- Ties a bearing's outer ring to the face of a servo that rolls a robot's forearm.
- Datum: horn axis; z = 0 on the horn's face, z positive toward the servo.
- Servo: face at z = 2, 28.5 mm wide, its corners chamfered 2 mm, from x = −11.25 to 35.25. M2.5 threads, 3 mm deep, at (−8, ±11) and (32, ±11). The horn is 20.5 mm across. A driver screwed to it, 21 mm across, turns with it from z = −3 to 0.
- Bearing: 34.92 mm outside, 4.76 mm wide, back face at z = −8. It must be centred on the horn, not on the case.
- Clamping ring behind the bearing: 49 mm across, six M2 screws on a 39.4 mm circle.
- A hub, 28.4 mm across, rotates inside up to z = −2.
- Side plates on the servo start at z = 7.5.
- Moment: 1.4 N m in any direction. 20 a year.

The bearing seat decides the process: rim, seat and shoulder are turned in one chucking from 6061, and the rest is milled.

The seat ends at z = −7.85, so the ring stands 0.15 mm proud and the clamping ring bears on it. The rim is 49 mm across, which leaves 7 mm round the seat for the M2 threads.

Two of the servo's threads lie at x = 32, outside the rim. A 2.3 mm tongue reaches them. Without it the moment would hang on two screws in one line. With it, 1.4 N m makes 35 N over the 40 mm lengthwise, or 64 N over the 22 mm across, shared by two.

The 3.2 mm screw holes and a pocket with 0.4 mm of side play let the disc shift on the case until the seat is centred on the horn. The front stops at z = 7, clear of the side plates.

The part in CadQuery (millimetres):

```python
"""Roll disc. Built along z, with the horn's face at z = 0; the servo's nose points to -x. The bearing's seat is H7."""

import cadquery as cq

PLAY = 0.3  # chamfer at the mouth of the bearing's seat
SERVO_W = 28.5
SERVO_L = 46.5
SERVO_NOSE = 11.25
SERVO_TAIL = SERVO_L - SERVO_NOSE
HORN_PROUD = 2
SERVO_CORNER_HOLES = [(x, y) for x in (-11, 11) for y in (8, -32)]
RING_PROUD = 0.15  # the outer ring stands out of its seat, so that the clamping ring bears on it
ROLL_BRG_OD = 34.924
ROLL_BRG_B = 4.762
ROLL_BRG_X, ROLL_SHOULDERS = -8, (28.4, 32.6)
ROLL_BRG_FRONT = ROLL_BRG_X + ROLL_BRG_B
ROLL_RETAINER_PCD = 39.4
ROLL_RETAINER_SCREWS = 6
DISC_D, DISC_BACK, DISC_FRONT, DISC_BEVEL = 49, ROLL_BRG_X + RING_PROUD, 7, 1.5
DISC_BORE, DISC_FLOOR_X, DISC_POCKET_R, DISC_TONGUE_FILLET = 21.5, -0.3, 3.2, 8.5
DISC_PLAY, DISC_HOLE_D = 0.4, 3.2  # the disc floats on the servo until it is centred on the horn
DISC_TAP_DEPTH, DISC_DRILL_DEPTH = 4.6, 5.5

DISC_SCREWS = [(-y, x) for x, y in SERVO_CORNER_HOLES]
DISC_TONGUE_R = SERVO_TAIL - max(DISC_SCREWS)[0]

seat, shoulder, rim = ROLL_BRG_OD / 2, ROLL_SHOULDERS[1] / 2, DISC_D / 2
disc = (
    cq.Workplane("XZ")
    .polyline([
        (seat + PLAY, DISC_BACK), (rim, DISC_BACK), (rim, DISC_FRONT - DISC_BEVEL), (rim - DISC_BEVEL, DISC_FRONT),
        (DISC_BORE / 2, DISC_FRONT), (DISC_BORE / 2, DISC_FLOOR_X), (shoulder, DISC_FLOOR_X),
        (shoulder, ROLL_BRG_FRONT), (seat, ROLL_BRG_FRONT), (seat, DISC_BACK + PLAY),
    ])
    .close()
    .revolve(360, (0, 0, 0), (0, 1, 0))
)

# a tongue reaches the servo's tail, so that all four corner screws take the moment
floor = HORN_PROUD - DISC_FLOOR_X
tongue = (
    cq.Workplane("XY")
    .circle(rim)
    .extrude(floor)
    .union(cq.Workplane("XY").box(SERVO_TAIL, SERVO_W, floor, centered=(False, True, False)))
    .edges("|Z").edges("<X").fillet(DISC_TONGUE_FILLET)
    .edges("|Z").edges(">X").fillet(DISC_TONGUE_R)
    .cut(cq.Workplane("XY").circle(shoulder).extrude(floor))
    .translate((0, 0, DISC_FLOOR_X))
)

pocket = (
    cq.Workplane("XY")
    .box(SERVO_L, SERVO_W + 2 * DISC_PLAY, DISC_FRONT, centered=(False, True, False))
    .edges("|Z").fillet(DISC_POCKET_R)
    .translate((-SERVO_NOSE - DISC_PLAY, 0, HORN_PROUD))
)

screw_holes = (
    cq.Workplane("XY", origin=(0, 0, DISC_FLOOR_X))
    .pushPoints(DISC_SCREWS)
    .circle(DISC_HOLE_D / 2)
    .extrude(floor)
)

back = cq.Workplane("XY", origin=(0, 0, DISC_BACK)).polarArray(ROLL_RETAINER_PCD / 2, 0, 360, ROLL_RETAINER_SCREWS)
taps = back.circle(1).extrude(DISC_TAP_DEPTH, combine=False)  # M2
drills = back.circle(0.8).extrude(DISC_DRILL_DEPTH, combine=False)

result = disc.union(tongue).cut(pocket).cut(screw_holes).cut(taps).cut(drills)
```
